Design the top half of a toy quadcopter's body; 100,000 a year. Datum: craft centre, on the joint plane with the lower shell.

- Four rotor axes on a 180 mm square, arms on the diagonals. The lower shell's rim has a radius of 16.3 mm round each axis and, up to 104 mm out along each arm, a rebate 0.8 mm deep inside a 0.42 mm lip. Six tabs per arm stand 1.4 mm above the joint, 1.05 mm in from the outside.
- Per arm (distance out, offset), 1.4 mm screws come from below at (99, ±6.4), (111.5, ±7.5), (142, 0) and (55.5, 0). They clamp at height -2.5 mm; the last at +4.
- A motor cover passes up through the shell: a 24.6 mm disc on the rotor axis joined to a 14.6 mm one 10.95 mm inboard. A flange at the larger disc's foot, 1 mm wide and up to +5.5 mm, stays under the shell; a rib 2.6 mm wide on the cover's outer end stands out 0.7 mm. A tab 3 mm wide on its inner end, from +9 to +10 mm, stands out 1.6 mm and also stays under the shell. The motor under it needs air.
- A lamp board 80 mm out, 8.3 mm below the joint and tilted 12 degrees, outer end up, lies on two pegs of its lens, 10.5 mm either side of its middle. It needs holding down.
- An antenna stands to +18.8 mm near the centre.

Each rotor lifts 0.6 N. Mass is critical.

Mass and a long reach pull against each other here. I mould the shell in ABS with a 0.9 mm skin. Fed at the crown, the plastic runs about 155 mm, round the pod's opening, to the end of an arm, 170 times the wall, so thinner would risk short shots.

The crown is 23 mm high and clears the antenna. Two low cross ribs keep each arm's root from flattening. Along the rim, as far as the pods, a thin tongue hangs 0.7 mm into the lower shell's rebate, with 0.06 mm of play behind its lip, so this rim can't step outward there. The lower shell's tabs, 0.15 mm behind the skin, keep it from stepping inward.

Six bosses per arm reach down to the clamping heights. Their pilot holes run up to the skin, so the bosses aren't solid; their walls are still about 1 mm there, and faint sink marks may show. The lug outside the outermost boss is only a ledge 0.9 mm high, with its top edge rounded by 0.5 mm. A lug 4.6 mm high would make a lump 2.5 mm thick with the boss and skin, nearly three times the skin, and would sink; where the ledge meets them, the thickest spot is about 1.3 mm. Two cross-shaped posts per arm press on the lamp board.

Each pod is open for the motor cover and has a cooling window on both sides. The windows' tops are open along the mould's pull, and their faces lean 3.5 degrees, so they need no slides. Each arm also has six gill slots.

The model, in CadQuery:

```python
"""Upper shell."""

import math
import cadquery as cq

SHAFT_SQUARE = 180
REACH = SHAFT_SQUARE / math.sqrt(2)
ARM_ANGLES = (45, 135, 225, 315)
SKIN = 0.9  # of the shells
RIB = 0.8
DRAFT = 1
RIB_DRAFT = 0.6
SHUT_OFF = 3.5  # the lean of faces on which the mould's halves meet
PLAY = 0.1
SHORT_SCREW = 4
PILOT_D = 1.1
BOSS_D = 2.8
HULL = ((0, 27, 23, 17, 2, 2.4), (20, 26.8, 21.5, 17, 2, 2.4), (35, 25.4, 19, 16.9, 2, 2.4), (45, 22.5, 17.2, 16.5, 2, 2.4),
        (57, 17.9, 15.1, 15.7, 2.1, 2.3), (67, 15.1, 13.6, 14.2, 2.1, 2.3), (77, 12.9, 12.5, 12, 2.2, 2.3),
        (88, 11, 11.6, 9.6, 2.4, 2.4), (100, 10, 11.1, 7.6, 2.6, 2.6), (110, 11.2, 11, 7.1, 2.8, 2.8),
        (118, 14, 11, 7, 3.1, 2.8), (123, 15.75, 11, 7, 3.2, 2.8), (REACH, 16.3, 11, 7, 3.2, 2.8))
WAIST, NECK = 45, 100  # stations of the rim between two arms, and of an arm's narrowest place
GILL_STATIONS, GILL_V, GILL_W, GILL_SWEEP = (69.5, 64, 58.5), (7.2, 2.1), 2, 0.3
WINDOW_U, WINDOW_V, WINDOW_SILL = (113.8, 121.2), (10.4, 13.3), 3.7
SCOOP_CENTRE, SCOOP_U, SCOOP_ARC = 127.5, (129.5, 135), ((11, 7.3), (14, 6.3), (17, 2.7))
NOSE_U = 142
NOSE_D = 6.2
NOSE_TOP = 0.9  # a low ledge: a tall lug would make a thick lump with boss and skin
NECK_SCREW = (99, 6.4)
EAR_SCREW = (111.5, 7.5)
SHELL_SCREWS = [(u, s * v) for u, v in (NECK_SCREW, EAR_SCREW) for s in (1, -1)] + [(NOSE_U, 0)]
ROOT_SCREW = 55.5
ROOT_SEAT = 3
ROOT_JOINT = 4
LAP_END, LAP_LIP, LAP_H, LAP_PLAY = 104, 0.42, 0.8, 0.06  # the half lap along the seam
CROSS_RIB_STATIONS, CROSS_RIB_HIGH = (36, ROOT_SCREW), 1.8
LENS_U = 80.3
LENS_H = -8.3
LENS_TILT = 12
LAMP_PEG_X = 10.5
MODULE = 0.3
PINION_TEETH = 9
GEAR_TEETH = 64
MOTOR_OFFSET = MODULE * (PINION_TEETH + GEAR_TEETH) / 2
CARRIER_DECK = -3.5
CARRIER_T = 1
COVER_R = 12.3
COVER_TOP = 10
COVER_FOOT = 4.5
COVER_RIB_D = 2.6
COVER_RIB_R = 11.7
MOTOR_CAP_R = 7.3


def both(x, y):
    return [(x, y), (x, -y)]


def spread(length, taper):
    """How far a face with draft leans out over a length."""
    return length * math.tan(math.radians(taper))


def pillars(places, d, start, end, taper=RIB_DRAFT):
    """Round bosses, pegs or holes with draft: d across at their end, and wider toward their start."""
    high = abs(end - start)
    pillar = cq.Solid.makeCone(d / 2 + spread(high, taper), d / 2, high, cq.Vector(0, 0, 0), cq.Vector(0, 0, end - start))
    return cq.Workplane(origin=(0, 0, start)).pushPoints(places).eachpoint(lambda loc: pillar.moved(loc), True)


def pilot(u, v, start, end):
    """A deep pilot hole, upward: straight where the screw cuts its thread, and with draft beyond."""
    r, high = PILOT_D / 2, end - start
    tip = r - spread(high - SHORT_SCREW, RIB_DRAFT)
    return (
        cq.Workplane("XZ", origin=(u, v, start))
        .polyline([(0, 0), (r, 0), (r, SHORT_SCREW), (tip, high), (0, high)])
        .close()
        .revolve(360, (0, 0, 0), (0, 1, 0))
    )


def block(xs, ys, start, end, taper=RIB_DRAFT):
    """A hanging rib or pad with draft: it spans xs and ys at its start, and narrows toward its end."""
    return (
        cq.Workplane("YX", origin=(sum(xs) / 2, sum(ys) / 2, start))
        .rect(abs(ys[1] - ys[0]), abs(xs[1] - xs[0]))
        .extrude(start - end, taper=taper)
    )


def about(middle, size):
    return middle - size / 2, middle + size / 2


def slopes(rows):
    rates = [[(v - u) / (b[0] - a[0]) for u, v in zip(a[1:], b[1:])] for a, b in zip(rows, rows[1:])]
    flat = [0] * len(rates[0])
    return [flat, *([2 * p * q / (p + q) if p * q > 0 else 0 for p, q in zip(a, b)] for a, b in zip(rates, rates[1:])), flat]


HULL_SLOPES = slopes(HULL)


def sizes_at(at):
    """The hull's sizes at any station, on smooth curves through its rows that start and end level."""
    k = max(i for i, row in enumerate(HULL[:-1]) if row[0] <= at)
    step = HULL[k + 1][0] - HULL[k][0]
    t = min(max((at - HULL[k][0]) / step, 0), 1)
    return [(1 + 2 * t) * (1 - t) ** 2 * a + t * t * (3 - 2 * t) * b + step * t * (1 - t) * ((1 - t) * p - t * q)
            for a, b, p, q in zip(HULL[k][1:], HULL[k + 1][1:], HULL_SLOPES[k], HULL_SLOPES[k + 1])]


def across(u, v):
    """How far a point of the plan lies from the arm's spine (0) toward the rim (1), and the hull's sizes there."""
    u, v = max(abs(u), abs(v)), min(abs(u), abs(v))
    t = min(max((u - WAIST) / (NECK - WAIST), 0), 1)
    station = math.hypot(u, v * (1 + 2 * t) * (1 - t) ** 2)
    row = sizes_at(station)
    return u * v / max(station, 1e-9) / row[0], row


def rim(u, sweep=0):
    """How far out the rim lies on a line that leaves the spine at u, swept outward by that slope."""
    near, far = 0, WAIST / math.sqrt(2)
    for _ in range(45):
        v = (near + far) / 2
        near, far = (v, far) if across(u + sweep * v, v)[0] < 1 else (near, v)
    return near


def rise(u, v):
    """How far the skin stands from the seam over a point of the plan."""
    part, (_, high, _, full, _) = across(u, v)
    return high * max(1 - part ** full, 0) ** (1 / full)


def half_section(u, hand):
    """Evenly spaced points of the skin from the spine to the rim, each with its outward normal."""
    count, fine, e = 12, 200, 1e-5
    sweep = max(1 - u / NECK, 0) ** 1.5
    wide = rim(u, sweep)

    def plan(k):
        out = wide * (1 - (1 - k / fine) ** 3)
        return u + sweep * out, hand * out

    line = [(*plan(k), rise(*plan(k)) * (k < fine)) for k in range(fine + 1)]
    run = [0]
    for a, b in zip(line, line[1:]):
        run.append(run[-1] + math.dist(a, b))
    points, i = [], 0
    for k in range(count + 1):
        way = run[-1] * k / count
        while i < fine - 1 and run[i + 1] <= way:
            i += 1
        a, b = plan(i + (way - run[i]) / (run[i + 1] - run[i]))
        fall = (lambda p, q: -rise(p, q)) if k < count else (lambda p, q: across(p, q)[0])
        normal = cq.Vector((fall(a + e, b) - fall(a - e, b)) * (u < REACH), fall(a, b + e) - fall(a, b - e), 2 * e * (k < count))
        points.append((cq.Vector(a, b, rise(a, b) * (k < count)), normal.normalized()))
    return points


def hull(inset=0):
    """A quarter of the hull above the seam, with its arm along x, or the room that lies so far inside it."""
    count, sections = 36, []
    for u in [*(REACH * k / count for k in range(count)), REACH]:
        halves = []
        for hand in (1, -1):
            line = half_section(u, hand)
            points = [p - n * inset for p, n in line]
            first, normal, outward = points[1] - points[0], line[0][1], line[-1][0] - line[0][0]
            at_rim = cq.Vector(outward.x, outward.y, 0).normalized() * math.tan(math.radians(2 * DRAFT)) - cq.Vector(0, 0, 1)
            ways = [(first - normal * first.dot(normal)).normalized() * first.Length, at_rim * (points[-1] - points[-2]).Length]
            if hand > 0:
                points, ways = points[::-1], [ways[1] * -1, ways[0] * -1]
            halves.append(cq.Edge.makeSpline(points, tangents=ways, parameters=list(range(len(points))), scale=False))
        sections.append(cq.Wire.assembleEdges(halves))
    arm = cq.Solid.makeLoft(sections)

    end, shaft = halves[1], cq.Vector(REACH, 0, 0)
    half_end = cq.Wire.assembleEdges([end, cq.Edge.makeLine(end.endPoint(), shaft), cq.Edge.makeLine(shaft, end.startPoint())])
    pod = cq.Solid.revolve(cq.Face.makeFromWires(half_end), 180, shaft, shaft + cq.Vector(0, 0, 1))

    skin = cq.Shell.makeShell([face for body in (arm, pod) for face in body.Faces() if face.geomType() != "PLANE"])
    outline = [edge for edge in skin.Edges() if edge.Length() > 1 and abs(edge.positionAt(0.5).z) < 1e-4]
    centre, mitres = cq.Vector(0, 0, 0), []
    for edge in skin.Edges():
        middle = edge.positionAt(0.5)
        if abs(middle.x - abs(middle.y)) < 1e-4:
            at_rim, at_crown = sorted((edge.startPoint(), edge.endPoint()), key=lambda p: abs(p.z))
            outline.append(cq.Edge.makeLine(centre, at_rim))
            mitres.append(cq.Face.makeFromWires(cq.Wire.assembleEdges([edge, outline[-1], cq.Edge.makeLine(centre, at_crown)])))
    floor = cq.Face.makeFromWires(cq.Wire.assembleEdges(outline))
    solid = cq.Solid.makeSolid(cq.Shell.makeShell([*skin.Faces(), *mitres, floor]))
    return cq.Workplane(obj=solid)


def four_arms(arm):
    """The whole X from its quarter along x, mirrored left to right and front to rear."""
    quarter = arm.rotate((0, 0, 0), (0, 0, 1), ARM_ANGLES[0])
    half = quarter.union(quarter.mirror("YZ"), clean=False, glue=True, tol=1e-5)
    return half.union(half.mirror("XZ"), glue=True, tol=1e-5)


def rim_band(outer, inner, deep):
    """A strip that hangs so deep under the seam along both rims of one arm, between two distances from the outside."""
    rims = [half_section(LAP_END * k / 26, 1)[-1] for k in range(27)]
    outside, inside = ([(p - n * inset).toTuple()[:2] for p, n in rims] for inset in (outer, inner))
    return (
        cq.Workplane()
        .spline(outside)
        .lineTo(*inside[-1])
        .spline(inside[-2::-1], includeCurrent=True)
        .close()
        .extrude(-deep)
        .mirror("XZ", union=True)
    )


def lens_place():
    """The place of a lamp lens's rim, on the arm along x."""
    return cq.Location(cq.Vector(LENS_U, 0, LENS_H), cq.Vector(0, 1, 0), -LENS_TILT)


def scoop(lower=0):
    """What is taken off the outer end of a pod, down to a rounded shelf."""
    first, middle, last = ((r - lower * k / 3, h - lower) for k, (r, h) in enumerate(SCOOP_ARC))
    start, end = (u - SCOOP_CENTRE - lower for u in SCOOP_U)
    wedge = (
        cq.Workplane("XZ")
        .polyline([(start - 1.5, 14), (end + 1.5, 0), (20, 0), (20, 14)])
        .close()
        .extrude(20, both=True)
    )
    return (
        cq.Workplane("XZ")
        .moveTo(*first)
        .threePointArc(middle, last)
        .lineTo(18, last[1])
        .lineTo(18, 13)
        .lineTo(first[0] - 1, 13)
        .close()
        .revolve(360, (0, 0, 0), (0, 1, 0))
        .intersect(wedge)
        .translate((SCOOP_CENTRE, 0, 0))
    )


def cover_outline(more=0):
    """The plan of a pod cover: a disc round the rotor shaft, and one under the motor cap."""
    return cq.Sketch().circle(COVER_R + more).push([(-MOTOR_OFFSET, 0)]).circle(MOTOR_CAP_R + more).clean()


def upper_inside():
    """Bosses, ribs and the lamp's two hold-down posts under one arm of the upper shell."""
    inside = (
        cq.Workplane()
        .union(pillars(both(*NECK_SCREW) + both(*EAR_SCREW), BOSS_D, COVER_TOP + 1, CARRIER_DECK + CARRIER_T))
        .union(pillars([(NOSE_U, 0)], BOSS_D, SCOOP_ARC[0][1], CARRIER_DECK + CARRIER_T))
        .union(pillars([(ROOT_SCREW, 0)], BOSS_D, rise(ROOT_SCREW, 0), ROOT_JOINT))
    )
    for u, v in both(*NECK_SCREW) + both(*EAR_SCREW):
        inside = inside.union(block(about(u, RIB), (v, v * 2), COVER_TOP, 1))
    for x in (-LAMP_PEG_X, LAMP_PEG_X):  # cross-shaped, over the lens's pegs
        u, _, z = (lens_place() * cq.Location(cq.Vector(x, 0, 0))).toTuple()[0]
        for long, wide in ((SKIN, 3), (3, SKIN)):
            inside = inside.union(block(about(u, long), about(0, wide), rise(u, 0) - SKIN / 2, z - 1, 0.52))
    lens = cq.Workplane().box(2 * LAMP_PEG_X + 5, 5, 2).val()
    return inside.cut(cq.Workplane(obj=lens.moved(lens_place() * cq.Location(cq.Vector(0, 0, -1)))))


def cross_rib(u):
    """A low rib that follows the skin across an arm."""
    wide, high = rim(u), rise(u, 0)
    opening = (
        cq.Workplane("YZ", origin=(u, 0, 0))
        .ellipse(wide - SKIN, high - SKIN - CROSS_RIB_HIGH)
        .extrude(2, both=True)
    )
    return block(about(u, RIB), about(0, 2 * wide - 6), high + 1, 4).cut(opening)


def upper_outside(inside):
    # lug for the outermost screw, which may also hold a propeller guard
    nose = pillars([(NOSE_U, 0)], NOSE_D - 0.06, 0, NOSE_TOP, 2 * DRAFT).edges(">Z").fillet(0.5)
    below_seam = inside.cut(cq.Workplane().box(400, 400, 100, centered=(True, True, False)))

    # cooling air for the motor; their tops are open along the mould's pull
    window_top = COVER_TOP + 3
    windows = (
        cq.Workplane("YX", origin=(0, 0, window_top))
        .polyline([(18, WINDOW_U[0]), (18, WINDOW_U[1]), (WINDOW_V[1], WINDOW_U[1]), (WINDOW_V[0], WINDOW_U[0])])
        .close()
        .offset2D(spread(window_top - WINDOW_SILL, SHUT_OFF), "intersection")
        .extrude(window_top - WINDOW_SILL, taper=SHUT_OFF)
        .mirror("XZ", union=True)
    )
    return (
        hull()
        .cut(scoop())
        .cut(windows)
        .union(nose)
        .union(below_seam)
        .cut(pillars([(REACH + COVER_RIB_R, 0)], COVER_RIB_D + 0.45, COVER_TOP, COVER_FOOT, SHUT_OFF))  # keys the pod cover
        .union(rim_band(LAP_LIP + LAP_PLAY, SKIN - 0.05, LAP_H - PLAY))  # tongue
    )


def upper_room(inside):
    room = hull(SKIN).cut(scoop(SKIN)).cut(inside)
    for u in CROSS_RIB_STATIONS:
        room = room.cut(cross_rib(u))

    cover = (
        cq.Workplane(origin=(REACH, 0, COVER_FOOT))
        .placeSketch(cover_outline(0.25))
        .extrude(COVER_TOP, taper=DRAFT)
    )
    room = room.union(cover)

    for k, u in enumerate(GILL_STATIONS):  # gills
        inner, outer = GILL_V[0] + 0.9 * k, rim(u - GILL_SWEEP) - GILL_V[1]
        gill = (
            cq.Workplane(origin=(0, 0, 2))
            .moveTo(u, inner)
            .threePointArc((u + 0.7, (inner + outer) / 2), (u - GILL_SWEEP, outer))
            .offset2D((GILL_W + 0.2) / 2)
            .extrude(HULL[3][2], taper=RIB_DRAFT)
        )
        room = room.union(gill).union(gill.mirror("XZ"))

    for u, v in [*SHELL_SCREWS, (ROOT_SCREW, 0)]:  # the pilot holes core the bosses up to the skin
        top = SCOOP_ARC[1][1] - 0.7 if u == NOSE_U else rise(u, abs(v) + PILOT_D / 2)
        room = room.union(pilot(u, v, ROOT_SEAT if u == ROOT_SCREW else CARRIER_DECK, top - SKIN))
    return room


inside = upper_inside()
shell = upper_outside(inside).cut(upper_room(inside))

result = four_arms(shell)
```
